Each driven wheel of a small toy turns on its own short axle. Positions are measured outward from the toy's middle, in mm.

- Inner bearing: a blind plastic hole, 1.6 wide at its floor at 2.9 and slightly wider outward, open at 7.3.
- Gear: acetal, bore 1.48, from 9.4 to 10.8. It is pressed on from the inner end and needs a stop at 10.8.
- Outer bearing: a plastic hole of 2.1, from 10.9 to 12.1.
- Wheel hub: acetal, bore 1.98, from 12.3 to a closed floor at 15.0.
- The wheel pushes up with 21 N at 13.85 when a hand leans on the toy, and takes up to 5 mN m in the current pulses of a stall. Neither gear nor hub may slip.
- Indoors, light grease, 200,000 a year.

The gear needs a stop, so the axle has two diameters: 2.0 mm for the outer 4.2 mm, through cover and hub, and 1.5 mm for the inner 7.8 mm. The shoulder falls at 10.8. Overall it is 12 mm long, from 3.0 to 15.0, which leaves 0.1 mm of play at the blind floor.

The thick end is where the load is. 21 N acts 2.35 mm beyond the middle of the outer bearing: 49 N mm, or 63 MPa in 2 mm. At the shoulder about 45 N mm remain, which is 137 MPa in 1.5 mm. Cold-worked C10C should yield at around 420.

A stepped pin of this size is natural work for a header: wire is cut, then stepped down and pointed in two or three blows, with no chips. One blow is too few: the step takes 44% off the section, where an open die takes about 30% at a time, and the shoulder must come out square to stop the gear. Both ends have a 0.2 mm chamfer to start the presses. The press fits are light, so the seats for gear and hub are knurled afterwards to carry the torque. Nickel plating keeps rust off.

The model, in FreeCAD:

```python
"""Half axle, drawn without its knurls. Its inner end is at z = 0, which is 3.0 from the toy's middle; z points outward to the wheel."""

import FreeCAD as App
import Part
from FreeCAD import Vector

LEAD_IN = 0.2
AXLE_D, AXLE_END_D, AXLE_L, AXLE_IN = 2, 1.5, 12, 3  # thick in the cover and the wheel, and stepped down behind the shoulder that stops the gear
FACE = 1.2
END_PLAY = 0.1
FACE_GAP = 0.5
THRUST = 0.2
FRAME_HALF = 5.7
FIRST_Z = FRAME_HALF + END_PLAY + THRUST
SECOND_Z = FIRST_Z + FACE + FACE_GAP
OUTPUT_Z = SECOND_Z + FACE + FACE_GAP
SHOULDER_Z = OUTPUT_Z + FACE + THRUST

step_z = SHOULDER_Z - AXLE_IN
axle = Part.makeCylinder(AXLE_END_D / 2, step_z)
axle = axle.fuse(Part.makeCylinder(AXLE_D / 2, AXLE_L - step_z, Vector(0, 0, step_z))).removeSplitter()
rims = [e for e in axle.Edges if min(abs(e.CenterOfMass.z), abs(e.CenterOfMass.z - AXLE_L)) < 1e-4]
axle = axle.makeChamfer(LEAD_IN, rims)

result = axle
Part.show(result)
```
